This is the face of a robot's screen housing, touched all day and shoved now and then. The screen's centre is the datum, x right, y up. It frames a tablet of 158 × 244 × 8 mm centred at y = 6, whose screen is 139 × 218 mm. A plate behind the tablet is screwed on at x ±87, y = 91 and -79, 12.5 mm behind the face.

The rear shell, about 350 × 342 mm, meets it 16 mm behind the face. Its screws come from behind at (±100, 148), (±102, 40), (72, -135) and (-100, -135), and it has a hand opening of 26 × 202 mm centred at (-131, 9). A barcode reader fills the corner right of x = 106 and below y = -100, and lies on the face above it up to y = -12, from x = 108 to 168; its M3 screws sit at (138, -32) and (138, -80), its USB lead at (138, -55). A lamp lens, 63 mm wide, hangs 15 mm down over the top edge and stays when this part comes off. Sound must get out on the right. 1,000 a year.

Knocks and hand grease call for PC-ABS, and the many seats on the inner side for a moulding: 2.5 mm walls, 2° of draft on the rim and 8 mm rounding at the face.

The window is 150 × 236 mm. It laps the tablet by 4 mm all round and leaves the whole screen free. Low fences 1.4 mm thick hold the tablet sideways with about 0.5 mm of play.

All ten housing and plate screws come from behind into 7 mm bosses with 2.8 mm cores, so the face shows none. The hand opening runs through at the left. At the right a recess 10 mm deep holds rows of 2 mm sound holes. Below it, under the reader, lie two 3.4 mm screw holes and a 20 mm hole that passes the USB plug.

The lower right corner is notched for the reader. The top edge is open over 66 mm, so the face lifts straight off past the lens.

The part in CadQuery (millimetres):

```python
"""Head front. x and y start at the screen's centre; z = 0 lies 4 mm behind the face, and z points out of it."""

import math
import cadquery as cq

CLEAR = {3: 3.4, 4: 4.5, 5: 5.5, 6: 6.6}
THIN_WALL = 2.5
DRAFT = 1
BOSS_D, PILOT_D = 7, 2.8  # for 3.5 tapping screws
HEAD_FACE = 4
HEAD_SEAM = -12
HEAD_TOP = 181
NOTCH_V = -100
HEAD_OUTLINE = [(-172, -157, 42), (-20, -162, 1500), (106, -160, 36), (106, NOTCH_V, 4), (174, NOTCH_V, 20), (175, 20, 1500), (171, 175, 42), (0, HEAD_TOP + 1, 1500), (-171, 175, 42), (-176, 10, 1500)]
HANDLE_U, HANDLE_W, HANDLE_V = 131, 26, (-92, 110)
BROW_RECESS = [(-72, 131, 2), (72, 131, 2), (58, 146, 5), (-58, 146, 5)]
BEZEL_SEAM, SEAM_W, SEAM_DEPTH = (-92, 92, -121, 131), 1.2, 0.5  # the fine line round the screen
GRILLE_D, GRILLE_PITCH, GRILLE_V, MICROPHONE = 2, 6, (-6, 102), (HANDLE_U, 121)  # sound holes in the right recess, and one above it
TABLET = (158, 244, 8)
TABLET_V = 6
TABLET_LAP = 4
HEAD_SCREWS = [(100, 148), (-100, 148), (102, 40), (-102, 40), (72, -135), (-100, -135)]
PLATE_SCREWS = [(side * 87, TABLET_V + end * 85) for side in (1, -1) for end in (1, -1)]
SCREEN_PLATE_W = HEAD_FACE - THIN_WALL - TABLET[2] - 2
READER_U = 138
READER_V = (-146, -116, -12)
READER_SCREWS, READER_LEAD, READER_LEAD_D = [(READER_U, -32), (READER_U, -80)], (READER_U, -55), 20  # a USB-A plug passes the hole
BEACON_W = 62
BEACON_FRONT = 15
SIDES = (1, -1)


def tan(degrees):
    return math.tan(math.radians(degrees))


def oblong(x0, x1, y0, y1, radius=0):
    return [(x0, y0, radius), (x1, y0, radius), (x1, y1, radius), (x0, y1, radius)]


def centred(width, height, radius=0, at=(0, 0)):
    return oblong(at[0] - width / 2, at[0] + width / 2, at[1] - height / 2, at[1] + height / 2, radius)


def outline(corners, z, grow=0.0):
    """A wire at height z through corners (x, y, radius), offset outward by grow."""
    points = [cq.Vector(c[0], c[1]) for c in corners]
    hand = math.copysign(1, sum(a.cross(b).z for a, b in zip(points, points[1:] + points[:1])))
    bends = []
    for k, corner in enumerate(corners):
        come = (points[k] - points[k - 1]).normalized()
        go = (points[(k + 1) % len(points)] - points[k]).normalized()
        turn = math.atan2(come.cross(go).z, come.dot(go))
        tip = points[k] + cq.Vector(come.y + go.y, -come.x - go.x) * (hand * grow / (1 + come.dot(go)))
        radius = max(corner[2] + grow * hand * math.copysign(1, turn), 0.3) if corner[2] else 0
        leg = radius * math.tan(abs(turn) / 2)
        if radius:
            middle = tip + (go - come).normalized() * (radius / math.cos(turn / 2) - radius)
            bends.append((tip - come * leg, middle, tip + go * leg))
        else:
            bends.append((tip,))
    start = bends[-1][-1]
    path = cq.Workplane("XY", origin=(0, 0, z)).moveTo(start.x, start.y)
    for bend in bends:
        path = path.lineTo(bend[0].x, bend[0].y)
        if len(bend) == 3:
            path = path.threePointArc(bend[1], bend[2])
    return path.close().val()


def prism(corners, start, end, draft, grow=0.0):
    """An outline drawn at start and carried to end; it narrows by the draft on its way."""
    first = outline(corners, start, grow)
    last = outline(corners, end, grow - abs(end - start) * tan(draft))
    return cq.Workplane(obj=cq.Solid.makeLoft([first, last], True))


def screw_bosses(places, z, reach):
    """Cored bosses that run from their faces at z into the wall, at the distance reach."""
    length = reach + 14
    body = cq.Solid.makeCone(BOSS_D / 2, BOSS_D / 2 + length * tan(0.6), length)
    pilot = cq.Solid.makeCone(PILOT_D / 2, PILOT_D / 2 - length * tan(0.52), length)
    boss = body.cut(pilot)
    return cq.Workplane("XY", origin=(0, 0, z)).pushPoints(places).eachpoint(lambda loc: boss.moved(loc), True)


def drill(places, diameter, start, end):
    """The rounds that cut holes from start to end."""
    return cq.Workplane("XY", origin=(0, 0, start)).pushPoints(places).circle(diameter / 2).extrude(end - start)


def head_pan(edge_radius, inset=0.0):
    """The front half of the head from the seam to its face, or the room in it."""
    handle = oblong(-HANDLE_U - HANDLE_W / 2, -HANDLE_U + HANDLE_W / 2, *HANDLE_V, 12)
    return (
        prism(HEAD_OUTLINE, HEAD_SEAM - inset, HEAD_FACE - inset, 2, grow=-inset)
        .faces(">Z").edges().fillet(edge_radius - inset)
        .cut(prism(handle, HEAD_SEAM - 4, HEAD_FACE + 1, -4, grow=inset - 1))
    )


def head_recesses(wall=0.0):
    grip = oblong(HANDLE_U - HANDLE_W / 2, HANDLE_U + HANDLE_W / 2, READER_V[2] - 8, HANDLE_V[1], 12)
    return [prism(corners, HEAD_FACE + 1, HEAD_FACE - depth - wall, 8, grow=wall) for corners, depth in ((grip, 10), (BROW_RECESS, 5))]


inner = HEAD_FACE - THIN_WALL

seam = prism(oblong(*BEZEL_SEAM, 12), HEAD_FACE - SEAM_DEPTH, HEAD_FACE + 1, -10, grow=SEAM_W / 2).cut(
    prism(oblong(*BEZEL_SEAM, 12), HEAD_FACE - SEAM_DEPTH, HEAD_FACE + 1, 10, grow=-SEAM_W / 2)
)

show = head_pan(8)
for recess in head_recesses():
    show = show.cut(recess)
show = show.cut(seam)

room = head_pan(8, THIN_WALL)
for recess in head_recesses(THIN_WALL):
    room = room.cut(recess)
fences = [centred(1.4, 120, 0, (side * (TABLET[0] / 2 + 1.2), TABLET_V)) for side in SIDES] + [centred(100, 1.4, 0, (0, TABLET_V - TABLET[1] / 2 - 1.2))]
fences += [centred(1.4, 2, 0, (side * 40, TABLET_V + TABLET[1] / 2 + 1.5)) for side in SIDES]
for fence in fences:
    room = room.cut(prism(fence, inner - 6, inner + 1, -0.6))

window = prism(centred(*TABLET[:2], 8, (0, TABLET_V)), HEAD_FACE + 1, inner - 1, -3, grow=-TABLET_LAP)
beacon = prism(oblong(-BEACON_W / 2 - 2, BEACON_W / 2 + 2, HEAD_TOP - BEACON_FRONT - 0.5, 200, 1), HEAD_FACE + 1, HEAD_SEAM - 1, -DRAFT)
grille = [(HANDLE_U + k * GRILLE_PITCH, v) for k in (-1, 0, 1) for v in range(*GRILLE_V, GRILLE_PITCH)]

hidden = (
    cq.Workplane("XY", origin=(0, 0, HEAD_SEAM))
    .rect(400, 420)
    .extrude(HEAD_FACE + 20 - HEAD_SEAM)
    .cut(room)
    .cut(window)
    .union(screw_bosses(HEAD_SCREWS, HEAD_SEAM, inner - HEAD_SEAM))
    .union(screw_bosses(PLATE_SCREWS, SCREEN_PLATE_W, inner - SCREEN_PLATE_W))
    .cut(beacon)
    .cut(drill(READER_SCREWS, CLEAR[3], inner - 1, HEAD_FACE + 1))
    .cut(drill([READER_LEAD], READER_LEAD_D, inner - 1, HEAD_FACE + 1))
    .cut(drill([MICROPHONE, *grille], GRILLE_D, HEAD_SEAM, HEAD_FACE + 1))
)

result = show.intersect(hidden)
```
